A depth camera looks through a dark plastic cover. Light from its own lamp must not bounce off the cover into its lens. The part that prevents this has to meet the following.

- The camera's front is 24 mm high and tilted 35 degrees down. Lamp and lens, each 10 mm across, lie side by side, 22 mm between centres.
- At the height of the front's middle, the cover's inner face is 12.1 mm ahead. It leans outward by 10 degrees toward the top. Its lower edge lies 20 mm below the front's middle, and there the inner face is only 8.5 mm ahead of that middle.
- The part must touch both, although the cover's place varies by about 1 mm.
- It must leave both views free, and put no real load on camera or cover.
- The cover is fitted last, from above.
- 1,500 a year.

The gap varies by a millimetre and the part may not press hard, so it is soft black foam, glued to the camera's front.

Between the edges of lamp and lens lie 22 - 10 = 12 mm. A thickness of 8 mm leaves 2 mm free on both sides, so lamp and lens can each look about 28 degrees past the foam. That is the thickness of the sheet, so the side view can be cut in one stroke of a steel-rule die, with no further work.

The side view has four corners. The rear edge follows the camera's 35 degree tilt and the front edge follows the cover. It reaches 2 mm further than the gap, so the foam stays squeezed when the cover sits a millimetre too far out.

It is 14 mm high, from 9.1 mm below the front's middle to 4.9 mm above it. That covers the full height of the lens, and more of it lies below, where the camera looks.

The foam stands in the cover's way when that comes down. Its upper front corner is 14.9 mm ahead of the front's middle and the cover's lower edge only 8.5 mm, so the edge would catch 6.4 mm of foam and fold it or tear it off. Any foam that touches the leaning cover has this trouble, so the cure lies in the fitting: the fitter presses the foam back with a smooth plastic strip, 0.5 mm thick and 15 mm wide, lets the cover slide down over it as over a shoehorn, and draws the strip out from below. The robot's cargo door must stand open for this: when shut, its top edge lies only 2 mm under the cover's and bars the strip's way. The strip is a fitter's tool, so the model below has only the foam.

CAD program (FreeCAD, mm):

```python
"""Light seal, lying on its side: x runs backward and y upward from the middle of the camera's front, and z is the thickness. The collar is the cover; its sizes and the camera's place count from the robot's axis and the floor."""

import math
import FreeCAD as App
import Part
from FreeCAD import Vector

WALL = 3
COLLAR_LOW = 878
COLLAR_R = 176
HEAD = [  # only the first three numbers count here: height, tilt and radius of the cover's upper rim
    (912, 3, 184, 184, 184, 2), (916, 3, 180, 182, 181, 2), (920, 2.8, 170, 179, 176, 2.1), (925, 2.3, 157, 176, 168, 2.3),
    (931, 1.7, 145, 172, 158, 2.6), (939, 1, 133, 166, 143, 3), (950, 0.4, 121, 157, 115, 3.6), (963, 0, 111, 146, 76, 4.3), (978, 0, 103, 132, 30, 5)]
RIM_Z = HEAD[0][0]
RIM_TILT = HEAD[0][1]
RIM_R = HEAD[0][2]
CAMERA_Y = -164.5
CAMERA_Z = 898
CAMERA_TILT = 35
SEAL_T, SEAL_H, SEAL_SQUEEZE = 8, 14, 2  # foam between the camera's lamp and its lens, up to the collar; a strip holds it back while the collar comes down


def tan(angle):
    return math.tan(math.radians(angle))


def head_plane(z=RIM_Z, tilt=RIM_TILT):
    return App.Placement(Vector(0, 0, z), App.Rotation(Vector(1, 0, 0), -tilt))


def seal_outline():
    """From the camera's front to SEAL_SQUEEZE beyond the cover's inner face, in x and y about the middle of the camera's front."""
    rim = head_plane().multVec(Vector(0, WALL - RIM_R, 0))
    collar = lambda z: WALL - COLLAR_R + (rim.y + COLLAR_R - WALL) * (z - COLLAR_LOW) / (rim.z - COLLAR_LOW)
    ups = (-0.65 * SEAL_H, 0.35 * SEAL_H)
    return [*[(round(-up * tan(CAMERA_TILT), 2), round(up, 2)) for up in ups], *[(round(collar(CAMERA_Z + up) - SEAL_SQUEEZE - CAMERA_Y, 1), round(up, 2)) for up in ups[::-1]]]


points = [Vector(x, y, 0) for x, y in seal_outline()]
seal = Part.Face(Part.makePolygon(points + points[:1])).extrude(Vector(0, 0, SEAL_T))

result = seal
Part.show(result)
```
